This piece closes the free end of a recliner actuator's track and is the carriage's last stop if a limit switch fails. Datum: the rails' end face, on the track's axis; x sideways, y up. Two aluminium rails form a 40 mm square with R3 corners and a 6 mm gap at y = 0, which the cap must keep open. Their screw ports lie at (15.2, 15.2), (−15.2, 15.2) and (−15.2, −15.2), for 3.5 × 16 mm screws with heads 6.6 mm wide and 2.9 mm high. A switch strip in the lower rail, x 3 to 18, y −18 to −5, ends 0.6 mm inside the rails and must not slide out. In normal use the carriage's flat face, with a 41 mm square opening crossed by a 3 mm web that runs in the rails' gap, stops 6 mm short of the rails' end; catch it 2 mm later, at up to 2,100 N. We make 100,000 a year.

The stop load settles the material: 2,100 N on the track's axis falls on the two screws that lie diagonally across it, 1,050 N each, about 47 MPa under a screw head; the third, off that diagonal, carries almost nothing. Glass-filled nylon stands that, and injection moulding forms skirt, posts and head seats in one shot.

A skirt 45 mm square reaches 4 mm over the rails, so its rim meets the carriage exactly 2 mm past the normal end. The rim is about 1.8 mm wide beside its chamfer, and the chamfer leads the rails in.

Inside, the rails don't rest on the floor but on posts. The three round ones also put 3.8 mm of material under each sunk head without a thick floor. A narrow post at x 13.7 stands across the end of the switch strip.

Two tongues, 5.9 mm thick at the floor and 5.8 mm between the rails' lips, hold the gap. They end 0.5 mm below the rim, clear of the carriage's web. The floor is 2.5 mm, with one cross rib.

The model, in CadQuery:

```python
"""End cap. The rails end at Z = 0."""

import cadquery as cq

DRAFT, RIB_DRAFT = 1, 0.5
RIB = 2.4
TRACK = 40
TRACK_R = 3
GAP = 6
LIP = 3
PORT_AT = 15.2
PORTS = [(PORT_AT, PORT_AT), (-PORT_AT, PORT_AT), (-PORT_AT, -PORT_AT)]
CAP, CAP_R, CAP_LENGTH, CAP_SKIRT, CAP_WALL, CAP_HEAD_SEAT = 45, 5, 11, 4, 2.5, 3.2
PORT_CLEAR_D = 3.9
SWITCH_Y = 13.7
SWITCH_TOP = -7.8


def level(z):
    """A workplane at height z."""
    return cq.Workplane("XY", origin=(0, 0, z))


def tongues(inner, outer):
    """These stand between the rails' lips and set the gap."""
    middle = (inner + outer) / 2
    return (
        level(floor)
        .pushPoints([(middle, 0), (-middle, 0)])
        .rect(outer - inner, GAP - 0.1)
        .extrude(CAP_SKIRT - 0.5 - floor, taper=RIB_DRAFT)
    )


outside = CAP_SKIRT - CAP_LENGTH
floor = outside + CAP_WALL
outline = cq.Sketch().rect(CAP, CAP).vertices().fillet(CAP_R)
socket = cq.Sketch().rect(TRACK + 0.4, TRACK + 0.4).vertices().fillet(TRACK_R)

cap = (
    level(CAP_SKIRT)
    .placeSketch(outline)
    .extrude(-CAP_LENGTH, taper=DRAFT)
    .faces("<Z")
    .edges()
    .fillet(1.5)
)
cap = cap.cut(level(CAP_SKIRT).placeSketch(socket).extrude(floor - CAP_SKIRT, taper=RIB_DRAFT))
cap = (
    cap.faces(">Z")
    .wires(cq.selectors.LengthNthSelector(0))
    .edges()
    .chamfer(0.5)
)

# the rails and the switch strip stop on these
posts = level(floor).pushPoints(PORTS).circle(10.6 / 2).extrude(-floor, taper=DRAFT)
switch_end = -TRACK / 2 - 1
switch_post = (
    level(floor)
    .center(SWITCH_Y, (switch_end + SWITCH_TOP) / 2)
    .rect(RIB, SWITCH_TOP - switch_end)
    .extrude(-floor, taper=DRAFT)
)
rib = level(floor).rect(TRACK + 1.2, RIB).extrude(-floor, taper=DRAFT)

cap = (
    cap.union(posts)
    .union(switch_post)
    .union(rib)
    .union(tongues(TRACK / 2 - LIP + 0.4, TRACK / 2 + 0.6))
    .cut(level(outside).pushPoints(PORTS).circle(7.2 / 2).extrude(CAP_HEAD_SEAT, taper=DRAFT))
    .cut(level(0).pushPoints(PORTS).circle(PORT_CLEAR_D / 2).extrude(outside, taper=RIB_DRAFT))
)

result = cap
```
